- This is the black window frame on a toy drone styled like a car. It fills the orange shell's opening and carries a silver roof panel.
- Datum: ground z 0, centreline x 0, nose toward -y; mm.
- Shell opening: y -32.7 to 28, about 29 wide at y -11. Its edge rises from z 23 at the nose to 31 at the tail.
- The shell offers ribs at y 0.5, from x ±13.5 outward, underside z 23.15, and a pad under its nose, underside z 20.9.
- A shell bar crosses below at y -24.7, top z 22.8. The shell's hood covers the middle from y 11.7 rearward, up to 17.6 wide.
- Roof panel: 1.0 thick, y -31 to 14.5, up to 21.4 wide, flush outside.
- A deck lies below at z 21.6; fingers press on the roof.
- It must go in from above without tools. 100,000 a year.

Moulding the frame in black ABS gives a clean colour line without masking. The skin follows one crowned surface with the roof panel, and a 0.1 mm seam runs round the opening.

The panel sits in a recess 1.05 mm deep on a ledge 1.1 mm wide, enough for glue along the nose and both sides. Beneath, the edge is stepped up to pass over the shell's bar, and the middle is cut away for the hood.

Three catches hold it. A hook 3.8 mm wide goes under the nose pad, and a barb on each side snaps under its rib. The side barbs sit on legs 4.4 mm wide that end 0.1 mm above the deck, so a finger's push on the roof goes into the deck. A notch in the frame above each side barb lets the tool reach it from above, which saves two side slides.

The model, in build123d:

```python
"""Canopy surround."""

import math
from functools import cache
from build123d import *

WALL = 1.0  # ABS mouldings
DRAFT = 0.6
GAP = 0.1  # seam between covers
DECK_Z = 20.6
DECK_TOP = DECK_Z + WALL
FRAME = [  # from nose to tail: foot (x, y, z), knee's inset and height, canopy edge (x, y, z), fullness
    ((0, -38.2, 18.5), 0.3, 22.7, (0, -32.7, 23), 0.75),
    ((6.8, -37.6, 18.5), 0.3, 22.7, (5, -32.4, 23), 0.75),
    ((11.6, -35.2, 18.5), 0.3, 22.8, (8.6, -31.3, 23.2), 0.75),
    ((13.8, -32.4, 18.8), 0.3, 22.8, (10.2, -29.9, 23.3), 0.85),
    ((14.7, -31.5, 19.6), 0.3, 22.8, (10.9, -29.1, 23.4), 0.95),
    ((17.3, -31.0, 20.2), 0.4, 22.8, (11.6, -28.2, 23.5), 1),
    ((18.0, -30.2, 20.4), 0.4, 22.8, (12.1, -27.3, 23.6), 1),
    ((20.3, -24.5, 20.4), 0.4, 23.2, (13.3, -23.6, 24), 1),
    ((21.7, -17.4, 20.4), 0.4, 23.2, (14.1, -17.6, 24.8), 1),
    ((21.5, -16.2, 20.4), 0.4, 23.2, (14.3, -15.6, 25.1), 1),
    ((18.2, -10.4, 20.4), 0.5, 24.3, (14.6, -11.4, 26), 0.9),
    ((17.0, -6.5, 20.4), 0.8, 26.5, (14.5, -6.6, 27), 0.95),
    ((16.6, 1, 20), 1.6, 28.4, (13.6, 1, 28.8), 0.95),
    ((16.1, 10, 18.4), 2.4, 30, (12.2, 10, 30.4), 0.95),
    ((15.7, 17, 18), 2.5, 29.7, (11.5, 16.5, 30.2), 0.95),
    ((15.1, 24, 18), 2.2, 28.7, (10.9, 22.5, 29.4), 0.9),
    ((14.0, 30, 18), 1.7, 27.6, (10.1, 25.8, 29.6), 0.75),
    ((11.6, 34.4, 18), 1.2, 26.8, (8.6, 27.2, 30.1), 0.6),
    ((6.5, 35.8, 18), 1.2, 27, (4.6, 27.8, 30.7), 0.6),
    ((0, 36, 18), 1.2, 27.2, (0, 28, 30.9), 0.6)]
DOME = [  # y, half width at the foot, half width at the knee, crown
    (-35, 17.5, 6.3, 20.4), (-31, 18, 7.5, 24.6), (-27, 18.4, 8.9, 27.7), (-22, 17.4, 10.6, 30.5), (-16, 16.8, 12.1, 32.7),
    (-8, 17.1, 12.8, 34.1), (0, 17.3, 12.6, 34.4), (8, 18.3, 11.6, 34), (16, 19.4, 10.6, 33.1), (23, 19.3, 10.1, 31.9),
    (30, 18.8, 10.2, 30)]
DOME_FOOT_Z, DOME_KNEE = 17, 3
SURROUND_WALL, BRIDGE_TOP = 1.15, 22.8
SURROUND_RIM = [(-40, 22.55), (-28, 22.55), (-26.8, BRIDGE_TOP), (-22, BRIDGE_TOP), (-16.5, 23.7), (-11.4, 24.8), (-6.6, 25.8),
                (1, 27.4), (10, 28.8), (16.5, 28.7), (30, 27.4)]  # lower edge: y, z
LEDGE = [(-29, 22), (-24, 25.6), (-16, 28), (-8.5, 29.2), (-3, 29.6), (5, 30), (14, 29.9), (24, 27)]  # under the canopy's seat: y, z
SURROUND_END_Y, NOSE_CATCH_W = 26.4, 3.8
CANOPY_SIDE = [(6.3, -30.9), (7.9, -26.3), (9.2, -21.8), (10.4, -13), (10.7, -5), (10, 3), (8.2, 14.5)]
CANOPY_NOTCH = [(2.9, -31.2), (2.1, -27.4)]
HOOD = [(8.1, 11.7), (8.8, 22), (8.2, 29.6)]
NOSE_PAD_Z = 20.9
TAB_Y, TAB_W, TAB_X, BARB_W, BARB_X, BARB_Z = 0.5, 4.4, 13.1, 2.4, 14.2, 23.1  # the surround's side catches
LOW = 5
UP = (0, 0, 1)


def both(half):
    """A left half outline, completed by its mirror image."""
    return [*half, *((-x, y) for x, y in reversed(half) if x)]


def rect(x0, x1, y0, y1):
    (x0, x1), (y0, y1) = sorted((x0, x1)), sorted((y0, y1))
    return [(x0, y0), (x1, y0), (x1, y1), (x0, y1)]


def inset(points, by):
    """A counter-clockwise outline, moved inward."""
    corners, moved = [Vector(*p) for p in points], []
    for before, here, after in zip(corners[-1:] + corners, corners, corners[1:] + corners):
        a, b = (Vector(UP).cross(way).normalized() for way in (here - before, after - here))
        moved.append(tuple(here + (a + b) * (by / (1 + a.dot(b))))[:2])
    return moved


def plan(points, z=0.0, radius=0.0):
    """A level face. radius: one for all corners, or one for each."""
    face = Face(Wire.make_polygon([(x, y, z) for x, y in points]))
    for corner, r in zip(points, radius if isinstance(radius, list) else [radius] * len(points)):
        if r:
            face = face.fillet_2d(r, [face.vertices().sort_by_distance((*corner, z))[0]])
    return face


def prism(points, z0, z1, draft=0.0, radius=0.0):
    """An outline drawn from z0 to z1; with draft it narrows toward z1."""
    if not draft:
        return Solid.extrude(plan(points, z0, radius), (0, 0, z1 - z0))
    far = inset(points, abs(z1 - z0) * math.tan(math.radians(draft)))
    return Solid.make_loft([plan(points, z0, radius).outer_wire(), plan(far, z1, radius).outer_wire()], ruled=True)


def across(profile, x0, x1):
    """A side profile (y, z), drawn across the aircraft."""
    return Solid.extrude(Face(Wire.make_polygon([(x0, y, z) for y, z in profile])), (x1 - x0, 0, 0))


def along(profile, y0, y1):
    """A cross profile (x, z), drawn along the aircraft."""
    return Solid.extrude(Face(Wire.make_polygon([(x, y0, z) for x, z in profile])), (0, y1 - y0, 0))


def paired(shape):
    return [shape, shape.mirror(Plane.YZ)]


def faired(points):
    """The points of a fair curve that a left half's control points give."""
    flip = lambda p: Vector(-p.X, p.Y, p.Z)
    ring = [flip(points[1]), *points, flip(points[-2])]
    return [(a + b * 4 + c) / 6 for a, b, c in zip(ring, ring[1:], ring[2:])]


def loop(points):
    """A closed, symmetric curve from a left half's control points."""
    ways = [Vector(points[1].X, 0, 0), Vector(-points[-2].X, 0, 0)]
    half = Edge.make_spline(faired(points), ways, parameters=list(range(len(points))), scale=False)
    return Wire([half, half.mirror(Plane.YZ)])


def outward(points):
    """The level normals of a left half outline."""
    ring = [Vector(-points[1].X, points[1].Y), *points, Vector(-points[-2].X, points[-2].Y)]
    return [Vector(b.Y - a.Y, a.X - b.X).normalized() for a, b in zip(ring, ring[2:])]


@cache
def dome(depth=0.0):
    """The canopy's body, or what lies a depth inside its skin."""
    sections = []
    for k, (y, foot, knee, crown) in enumerate(DOME):
        before, after = DOME[max(k - 1, 0)], DOME[min(k + 1, len(DOME) - 1)]
        drop = depth * math.hypot(1, (after[3] - before[3]) / (after[0] - before[0]))
        lean = (foot - knee) / (crown - DOME_FOOT_Z)
        side = depth * math.hypot(1, lean * drop / depth) if depth else 0
        a, b, c = Vector(foot - side, y, DOME_FOOT_Z), Vector(knee - side + lean * drop, y, crown - drop), Vector(0, y, crown - drop)
        half = [(a * (1 - t) ** 2 + b * 2 * DOME_KNEE * t * (1 - t) + c * t * t) / (1 + 2 * (DOME_KNEE - 1) * t * (1 - t))
                for t in (0, 0.04, 0.1, 0.18, 0.3, 0.45, 0.6, 0.74, 0.85, 0.94, 1)]
        points = [*half, *(Vector(-p.X, y, p.Z) for p in half[-2::-1])]
        sections.append(Wire([Edge.make_spline(points, parameters=list(range(len(points)))), Edge.make_line(points[-1], points[0])]))
    return Solid.make_loft(sections)


def opening(less=0.0):
    """The shell's opening for the canopy."""
    edges = [Vector(x, y, 10) for *_, (x, y, _), _ in FRAME]
    return Solid.extrude(Face(loop([p - out * less for p, out in zip(edges, outward(edges))])), (0, 0, 30))


def hood_plan(less=0.0, z0=22):
    return prism(inset(both(HOOD), less), z0, 40, radius=[2.8 - less, 30, 2.4 - less, 2.4 - less, 30, 2.8 - less])


def canopy_plan(more=0.0, notched=True):
    """The outline of the silver canopy."""
    side = [(x + more, y - more * (k == 0), 10) for k, (x, y) in enumerate(CANOPY_SIDE)]
    notch = [(x - more, y - more, 10) for x, y in (CANOPY_NOTCH if notched else CANOPY_NOTCH[:1])]
    flip = lambda points: [(-x, y, z) for x, y, z in points]
    front = Wire.make_polygon([side[0], *notch, *flip(notch[::-1]), flip(side)[0]], close=False)
    face = Face(Wire([Edge.make_spline(side), Edge.make_line(side[-1], flip(side)[-1]), Edge.make_spline(flip(side)), *front.edges()]))
    if notched:
        face = face.fillet_2d(0.7, [v for v in face.vertices() if v.Y < 0])
    return Solid.extrude(face, (0, 0, 30))


def below_surround(lift=0.0):
    return across([*((y, z + lift) for y, z in SURROUND_RIM), (30, 5), (-40, 5)], -30, 30)


def barb_way():
    """The notch in the surround's edge through which the cavity reaches the left barb."""
    return prism(rect(TAB_X - 0.08, 16, TAB_Y - BARB_W / 2 - 0.02, TAB_Y + BARB_W / 2 + 0.02), BARB_Z, 36, -DRAFT)


def side_catch():
    """The surround's left catch: a leg that stands on the deck, with a barb that snaps under a rib of the shell."""
    foot = DECK_TOP + GAP
    with BuildPart() as catch:
        add(prism(rect(TAB_X - WALL - 0.2, TAB_X, TAB_Y - TAB_W / 2, TAB_Y + TAB_W / 2), 32, foot, DRAFT) & dome(WALL / 2))
        add(along([(TAB_X - 0.5, foot), (TAB_X - 0.1, foot), (BARB_X, BARB_Z - 0.4), (BARB_X, BARB_Z), (TAB_X - 0.5, BARB_Z)],
                  TAB_Y - BARB_W / 2, TAB_Y + BARB_W / 2))
    return catch.part


@cache
def make_surround():
    with BuildPart() as surround:
        add(dome() & opening(GAP))
        add(dome(WALL + SURROUND_WALL) & opening(GAP + SURROUND_WALL + 0.05), mode=Mode.SUBTRACT)
        add((dome(SURROUND_WALL) & opening(GAP + SURROUND_WALL)) - canopy_plan(SURROUND_WALL, False), mode=Mode.SUBTRACT)
        add(dome(SURROUND_WALL) & opening(GAP + SURROUND_WALL) & across([*LEDGE, (24, LOW), (-29, LOW)], -20, 20), mode=Mode.SUBTRACT)
        add(canopy_plan(GAP) - dome(WALL + 0.05), mode=Mode.SUBTRACT)  # seat of the canopy
        add(canopy_plan(-WALL), mode=Mode.SUBTRACT)
        add(hood_plan(-GAP), mode=Mode.SUBTRACT)
        add(prism(rect(-9, 9, SURROUND_END_Y, 32), 20, 40), mode=Mode.SUBTRACT)
        add(below_surround(), mode=Mode.SUBTRACT)
        add(paired(side_catch()))
        add(paired(barb_way()), mode=Mode.SUBTRACT)
        nose = [(-31.4, 23.5), (-31.4, NOSE_PAD_Z - 1.05), (-32.4, NOSE_PAD_Z - 1.05), (-33.05, NOSE_PAD_Z - 0.35), (-33.05, NOSE_PAD_Z - 0.05),
                (-32.5, NOSE_PAD_Z - 0.05), (-32.5, 22.8)]
        add(across(nose, -NOSE_CATCH_W / 2, NOSE_CATCH_W / 2))  # hooks under the shell's nose
    return surround.part


result = make_surround()
```
